A copper jewelry chest, 100 mm wide and 70 mm deep outside, needs its front and both ends, 56 mm high. Heights are from the wall's lower edge.

- Back: a flat 0.8 mm sheet reaching 43 mm each side of its middle, with ears of 5 mm radius about the leg holes.
- Legs: 1 mm angles inside all four corners, rounded 3.5 mm outside, with 2.7 mm holes 9 mm from the chest's outer corners, at heights 10.5 and 44.5 mm.
- Bottom: a tray, 68.1 x 98.1 mm, soldered inside the lowest 3.5 mm.
- Latch keeper on the front: two 2.5 mm rivets, 18 mm apart at height 43 mm, adjustable 0.4 mm up and down. It passes on an upward pull of 20 N, 8.8 mm out from the wall.
- The lined lid rests on the top edge; the mouth must stay at least 50 x 80 mm.
- Engraving to be felt by finger: lions and plants in front, robed men and a cypress on the ends.
- 3,000 a year.

Front and ends are one piece of 0.8 mm half-hard copper, so no seam crosses the pictures or the front corners. The sheet turns round both rear corners and stops 0.3 mm short of the back wall and its ears. The seams then lie on the flats of the legs.

The laser engraves and cuts the blank flat, since a folded wall is hard to reach. Lines 0.3 mm wide and 0.2 mm deep can be felt and leave 0.6 mm of metal. The bends have a 1 mm inside radius, more than the sheet's thickness.

A 5 mm flange turned inward stiffens the top edge, gives the lid a seat and leaves a mouth of 60 x 90 mm. It is mitred and parted at the corners so that each side folds freely. The punch for the corners ends under it.

Leg holes are 2.7 mm round. The keeper's two are upright slots, 0.8 mm longer than wide, which give the adjustment.

The part in CadQuery (millimetres):

```python
"""Front wall. The front and both ends, with a return round each rear corner."""

import math
import cadquery as cq

BODY_W, BODY_L, WALL_H, LEG_H = 70, 100, 56, 23
SHEET, BEND_R = 0.8, 1
FLANGE, MITRE_GAP = 5, 0.3
SEAM_Y, SEAM_GAP, EAR_R = 43, 0.3, 5  # both seams lie at the back, on the flats of the legs
CORNER_R = BEND_R + SHEET
STRAIGHT_H = WALL_H - CORNER_R
TOP_Z = LEG_H + WALL_H
LINE_W, LINE_DEPTH = 0.3, 0.2
BASE_LINE_Z, FRAME_Z, FRAME_H, END_FRAME_L, SIDE_FRAME_L = 2, 6, 47, 61, 89
BORDER_Y = 47  # a line, since a seam so near the corner leaves too little to fold
PLANT_X, FLOWER_Y = 8.7, 24.5
RIVET_D = 2.5
HOLE_PLAY = 0.2
RIVET_INSET, ROW_PITCH, ROWS_Z = 9, 34, 27.5
HOLE_D = RIVET_D + HOLE_PLAY
FELT = 1.5
LID_H = 10
RIM_Z = TOP_Z + FELT + SHEET - LID_H  # the shut lid's lower edge
PLATE_H = 9.5
PLATE_PITCH = 18
KEEPER_SET = 0.8  # upright slots in the wall: the keeper is set to the latched hook before it is riveted
STUD_DROP = 10
PIVOT_Z = RIM_Z + PLATE_H / 2
STUD_Z = PIVOT_Z - STUD_DROP
# outer faces: x along the wall, y up, z outward
FRONT = cq.Plane((-BODY_W / 2, 0, 0), (0, -1, 0), (-1, 0, 0))
FAR_END = cq.Plane((0, BODY_L / 2, 0), (-1, 0, 0), (0, 1, 0))
BACK = cq.Plane((BODY_W / 2, 0, 0), (0, 1, 0), (1, 0, 0))
NEAR_END = cq.Plane((0, -BODY_L / 2, 0), (1, 0, 0), (0, -1, 0))
WALLS = [(FRONT, BODY_L), (FAR_END, BODY_W), (BACK, BODY_L), (NEAR_END, BODY_W)]  # outer face and length
UP = cq.Vector(0, 0, 1)


def polyline(*points):
    """Straight lines end to end."""
    for a, b in zip(points, points[1:]):
        yield cq.Edge.makeLine(cq.Vector(a), cq.Vector(b))


def arcs(*points):
    """Arcs end to end; two of them meet at every second point."""
    for k in range(0, len(points) - 2, 2):
        yield cq.Edge.makeThreePointArc(*[cq.Vector(p) for p in points[k:k + 3]])


def scallops(count, rise, *points):
    """A row of lobes on the right of the arc through three points."""
    path = cq.Edge.makeThreePointArc(*[cq.Vector(p) for p in points])
    for k in range(count):
        a, b = path.positionAt(k / count), path.positionAt((k + 1) / count)
        top = (a + b) * 0.5 + (b - a).normalized().cross(UP) * rise
        yield cq.Edge.makeThreePointArc(a, top, b)


def open_ring(x, y, r):
    """A circle with a gap of 60 degrees on its left."""
    dx, dy = r * math.cos(math.radians(30)), r / 2
    yield from arcs((x - dx, y - dy), (x + r, y), (x - dx, y + dy))


def cypress():
    yield from polyline((0, 2), (1.5, 2), (0.5, 35), (0, 39))
    yield from scallops(3, 0.8, (1.4, 5.5), (7.5, 9), (10, 12.5))
    yield from scallops(12, 0.4, (10, 12.5), (8, 28), (0, 45))
    for row, count in enumerate((3, 3, 3, 3, 3, 3, 3, 2, 2, 2, 1, 1)):
        for k in range(count):  # leaves
            x, y = 3 - 0.15 * row + (2.9 - 0.2 * abs(row - 2.5)) * k, 7.5 + 3 * row + 1.3 * k
            yield from arcs((x - 0.4, y), (x - 0.8, y + 1), (x, y + 2), (x + 0.8, y + 1), (x + 0.4, y))
    for y in (9, 12, 18, 21):  # branches
        yield from polyline((1.2, y), (8, y + 3.2))


def guard():
    yield from arcs((17, 44), (21, 45), (24, 42), (23.5, 39.5), (22, 37), (20, 36), (19, 31.5))  # cap, hair, collar
    yield from scallops(5, 0.5, (17, 44), (20.5, 44), (23.5, 42.5))
    yield from polyline((17, 44), (17, 41.5), (16, 39.5), (17, 39), (17, 37), (18.5, 36), (17, 34), (16.5, 31))  # face, chest
    yield from polyline((17, 42.5), (19.5, 42.5), (24, 41))  # headband
    yield from polyline((23.5, 40), (19.5, 41.5), (20, 40.5), (23, 39))
    yield from open_ring(18.2, 41, 0.6)
    yield from arcs((17, 39), (18.5, 39), (20, 40.5))  # beard
    yield from arcs((17, 38), (19, 38), (21, 40))
    yield from arcs((18.5, 36), (20, 37), (22, 39.5))
    yield from arcs((22, 37), (23, 36.5), (23.5, 35), (24, 27), (25, 20), (26, 12), (26.5, 2))  # back
    yield from polyline((19, 31.5), (15.5, 30.5), (12, 30.5), (12, 29), (15.5, 29), (15.5, 30.5))  # lower arm
    yield from arcs((13, 32.5), (11.5, 34), (14, 35), (15.5, 34), (17, 33.5))  # upper arm
    yield from arcs((13, 35.3), (13.5, 36.3), (14, 35))
    yield from polyline((13, 30.5), (13, 33.5), (14, 33.5), (14, 30.5))  # staff
    yield from polyline((14, 32.5), (16.5, 31.5))
    yield from polyline((13, 29), (13, 4), (12, 2), (26.5, 2))
    yield from polyline((14, 29), (14, 4), (15, 2))
    yield from arcs((15.5, 29), (17, 25.5), (19.5, 23), (21, 26), (22, 30))  # sleeve
    yield from arcs((17, 25.5), (18, 21.5), (20, 18.5), (20.5, 20.5), (19.5, 23))
    yield from polyline((22.5, 28), (21, 20.5), (23, 19), (23.2, 27))
    yield from polyline((17, 25.5), (16.5, 23), (16.5, 5.5), (20, 6), (20, 18.5))  # robe and pleats
    yield from polyline((21.3, 7), (21, 19), (22.5, 18), (22.5, 7), (21.3, 7), (20, 6), (19.5, 2))
    for y in (11, 15):  # folds
        yield from arcs((16.5, y), (18.5, y + 1.5), (20, y + 4))
    for y in (7.5, 11.5, 15):
        yield from arcs((22.5, y + 4), (24, y + 1.5), (27 - y / 10, y))
    yield from arcs((16.5, 18), (18, 19), (18.5, 20.5))
    yield from arcs((14.5, 3), (17, 4.5), (19.7, 4))  # foot
    yield from scallops(3, 0.5, (18, 3), (16.5, 3), (15, 2.5))


def lion():
    yield from polyline((13.5, 26), (12.5, 33), (13, 36), (12, 37), (13.5, 39.5), (13.5, 45), (22, 45), (21, 41), (21, 36))  # face, crown
    yield from scallops(5, 0.8, (13.5, 44.5), (17.5, 44.7), (21.8, 44.5))
    yield from arcs((13.5, 42.5), (17.5, 42.8), (21.3, 42))
    yield from arcs((13.5, 40.5), (17.5, 39.5), (21, 36), (22.5, 33.5), (22.5, 29.5))  # brow, hair
    yield from open_ring(15, 38.5, 0.6)
    yield from arcs((12.5, 32.5), (16, 34), (17.5, 37.5), (18.5, 33), (18, 28.5))  # beard
    for y in (27.5, 29.5, 31.5):
        yield from scallops(3, 0.5, (13.2, y), (14.5, y + 0.3), (16.5, y + 0.5))
    yield from polyline((13.5, 26), (10.5, 30.5), (8, 30), (8, 27))  # raised paw
    yield from polyline((8, 29), (9.5, 29), (14.5, 20.5))
    yield from arcs((10.5, 23), (12.5, 19.5), (15, 16.5))
    yield from polyline((15, 18), (15.5, 12), (15, 5))  # foreleg
    yield from arcs((15, 5), (12.5, 4), (12, 1.5), (14, 1), (16, 1), (17.5, 4.5), (18, 10), (17.5, 14), (17.5, 18))
    yield from arcs((16.5, 11), (16.5, 5.5), (15, 1.5))
    yield from arcs((14.5, 20.5), (15.5, 25), (18, 28.5))  # wing
    yield from arcs((15.5, 18), (16.5, 24), (20, 28), (24.5, 30.5), (27.5, 35.5), (27.6, 37), (27.5, 38.5), (26.5, 40.5), (28, 42), (29, 43.3), (30.3, 42.5), (31.5, 43.5), (32.5, 42), (32.5, 38.5), (31, 35))
    yield from arcs((32.7, 40.5), (34, 40), (34, 38.5), (33, 36), (32, 34))
    yield from arcs((28, 42), (29, 38), (29, 34.5))
    yield from arcs((30.3, 42.5), (30.7, 38.5), (30, 35))
    yield from scallops(9, 0.8, (27, 21), (32.5, 26), (33, 35))  # rows of feathers
    yield from scallops(9, 0.8, (24.5, 20), (30, 26), (30, 35))
    yield from scallops(9, 0.8, (22, 18.5), (27, 25.5), (27.5, 34.5))
    yield from scallops(7, 0.8, (19.5, 18), (24, 24), (25, 31))
    yield from scallops(6, 0.8, (17.5, 18), (21.5, 23.5), (23, 29.5))
    yield from scallops(5, 0.7, (15.5, 18), (19, 23), (20.5, 28))
    yield from scallops(3, 0.6, (15.7, 21), (17.5, 23.5), (18.3, 26.5))
    yield from arcs((27, 20.5), (28.5, 18.5), (31, 16.5), (32.5, 14.3), (34, 12.5), (34.6, 9.5), (33.5, 7))  # back, rump
    yield from arcs((31, 16.5), (30.6, 19), (31, 22), (34.5, 24.7), (37.5, 22), (37.4, 19), (36.5, 16.5), (35, 18), (36.3, 20.5))  # tail
    yield from arcs((36.3, 20.5), (35, 23.5), (32.3, 22), (32.3, 18), (35.5, 12.5), (36, 8), (32.5, 4.5))
    yield from arcs((18, 17.5), (20.5, 12), (25, 8.5))  # belly
    for count, x, y in ((3, 18.5, 16.5), (3, 19.3, 14.5), (2, 20.7, 12.5)):
        yield from scallops(count, 0.8, (x, y), (22, y - 0.3), (24.7, y))
    yield from arcs((28, 16.5), (26, 15.5), (25.5, 14), (25, 8.5), (27.5, 4))  # haunch
    yield from arcs((27.3, 12), (27.7, 8), (29, 4))
    yield from arcs((27.7, 8), (30.5, 7.7), (31.7, 9))
    yield from polyline((29, 4), (22, 4.3), (20.7, 3), (20.3, 1), (31, 1), (32.7, 3.5), (32, 5), (32.3, 7))  # hind paw


def plants():
    for x, side, tiers in ((0, 1, 7), (PLANT_X, -1, 5), (PLANT_X, 1, 5)):
        yield from arcs((x, 4.5), (x + 0.5 * side, 2), (x + 2 * side, 1), (x + 2.7 * side, 2), (x + 2 * side, 3))
        yield from polyline((x + 2 * side, 3), (x + 1.3 * side, 4.5), (x + 1.3 * side, 5.5), (x, 5.5))
        yield from polyline((x, 4.5), (x + 1.3 * side, 4.5))
        for y in (5.5 + 3.2 * k for k in range(tiers)):
            yield from arcs((x + side, y), (x + 1.3 * side, y + 1.7), (x + 2.3 * side, y + 3), (x + side, y + 3), (x, y + 1.2))
    for r in (-2, 2):  # the flower under the lion's paw
        yield from scallops(4, 0.5, (PLANT_X + r, FLOWER_Y), (PLANT_X, FLOWER_Y + r), (PLANT_X - r, FLOWER_Y))
    yield from open_ring(PLANT_X, FLOWER_Y, 0.8)


def panel(frame_l, *figures):
    """The middle lines of one face's engraving, from the middle of its lower edge."""
    lines = list(polyline((0, 0), (frame_l / 2, 0), (frame_l / 2, FRAME_H), (0, FRAME_H)))
    for figure in figures:
        lines += figure()
    lines += [line.mirror("YZ") for line in lines]
    return [line.translate(cq.Vector(0, FRAME_Z, 0)) for line in lines]


def front_lines():
    borders = [line for y in (-BORDER_Y, BORDER_Y) for line in polyline((y, 0), (y, STRAIGHT_H - LINE_W))]
    return panel(SIDE_FRAME_L, plants, lion) + borders


def end_lines():
    return panel(END_FRAME_L, cypress, guard)  # the far end repeats the near one


def groove(line):
    """The outline of one engraved line as a face, with round ends."""
    r = LINE_W / 2
    middle = [line.positionAt(t) for t in (0, 0.5, 1)]
    along = [line.tangentAt(t) for t in (0, 0.5, 1)]
    right = [p + d.cross(UP) * r for p, d in zip(middle, along)]
    left = [p - d.cross(UP) * r for p, d in zip(middle, along)]
    if line.geomType() == "LINE":
        sides = [cq.Edge.makeLine(right[0], right[2]), cq.Edge.makeLine(left[2], left[0])]
    else:
        sides = [cq.Edge.makeThreePointArc(*right), cq.Edge.makeThreePointArc(*left[::-1])]
    end = cq.Edge.makeThreePointArc(right[2], middle[2] + along[2] * r, left[2])
    start = cq.Edge.makeThreePointArc(left[0], middle[0] - along[0] * r, right[0])
    face = cq.Face.makeFromWires(cq.Wire.assembleEdges([sides[0], end, sides[1], start]))
    if face.normalAt().z < 0:  # turned over about its own axis of symmetry, so that all grooves face outward
        face = face.rotate(left[1], right[1], 180)
    return face


def grooves(lines):
    """The engraving of one face as separate cutters, on the XY plane."""
    first, *others = [groove(line) for line in lines]
    outline = first.fuse(*others).clean()
    depth = cq.Vector(0, 0, -LINE_DEPTH)
    return [cq.Solid.extrudeLinear(face, depth) for face in outline.Faces()]


def top_flange(length):
    """One face's mitred flange, about the axis of its bend: x along the wall, y up, z outward."""
    half = length / 2 - CORNER_R - MITRE_GAP
    reach = FLANGE - CORNER_R
    diagonal = math.sqrt(0.5)
    bend = (
        cq.Workplane("YZ")
        .moveTo(BEND_R, 0)
        .lineTo(CORNER_R, 0)
        .threePointArc((CORNER_R * diagonal, CORNER_R * diagonal), (0, CORNER_R))
        .lineTo(0, BEND_R)
        .threePointArc((BEND_R * diagonal, BEND_R * diagonal), (BEND_R, 0))
        .close()
        .extrude(half, both=True)
    )
    flat = (
        cq.Workplane("XZ", origin=(0, CORNER_R, 0))
        .polyline([(-half, 0), (half, 0), (half - reach, -reach), (reach - half, -reach)])
        .close()
        .extrude(SHEET)
    )
    return bend.union(flat)


def wall_rivets(length):
    """Where the four rivets enter a face, from the middle of its lower edge."""
    return [(x * (length / 2 - RIVET_INSET), ROWS_Z + y * ROW_PITCH / 2) for x in (-1, 1) for y in (-1, 1)]


def ring(z, height, thickness):
    """A band of the walls' outline, measured inward from their outer faces."""
    base = cq.Workplane("XY", origin=(0, 0, z))
    outer = base.rect(BODY_W, BODY_L).extrude(height).edges("|Z").fillet(CORNER_R)
    inner = (
        cq.Workplane("XY", origin=(0, 0, z))
        .rect(BODY_W - 2 * thickness, BODY_L - 2 * thickness)
        .extrude(height)
        .edges("|Z")
        .fillet(CORNER_R - thickness)
    )
    return outer.cut(inner)


def wall_band():
    """The four walls as one, before the seams part them."""
    band = ring(0, STRAIGHT_H, SHEET).cut(ring(BASE_LINE_Z - LINE_W / 2, LINE_W, LINE_DEPTH))
    for face, length in WALLS:
        bend_axis = cq.Location(face) * cq.Location(cq.Vector(0, STRAIGHT_H, -CORNER_R))
        band = band.union(cq.Workplane(obj=top_flange(length).val().moved(bend_axis)))
        band = band.cut(cq.Workplane(face).pushPoints(wall_rivets(length)).circle(HOLE_D / 2).extrude(-SHEET))
    return band


def back_opening(grow):
    """The back wall from seam to seam, with an ear round each rivet."""
    height = WALL_H + FLANGE
    ears = cq.Workplane(BACK).pushPoints(wall_rivets(BODY_L)).circle(EAR_R + grow).extrude(-FLANGE)
    return cq.Workplane(BACK).center(0, height / 2).rect(2 * (SEAM_Y + grow), height).extrude(-FLANGE).union(ears)


def keeper_holes():
    return (
        cq.Workplane(FRONT)
        .pushPoints([(side * PLATE_PITCH / 2, STUD_Z - LEG_H) for side in (-1, 1)])
        .slot2D(KEEPER_SET + HOLE_D, HOLE_D, 90)
        .extrude(-SHEET)
    )


wall = wall_band().cut(back_opening(SEAM_GAP)).cut(keeper_holes())

front_grooves, end_grooves = grooves(front_lines()), grooves(end_lines())
engraving = [
    cutter.moved(cq.Location(face))
    for face, cutters in ((FRONT, front_grooves), (FAR_END, end_grooves), (NEAR_END, end_grooves))
    for cutter in cutters
]

# some grooves just touch, so each is a cutter of its own
result = cq.Workplane(obj=wall.val().cut(*engraving).clean())
```
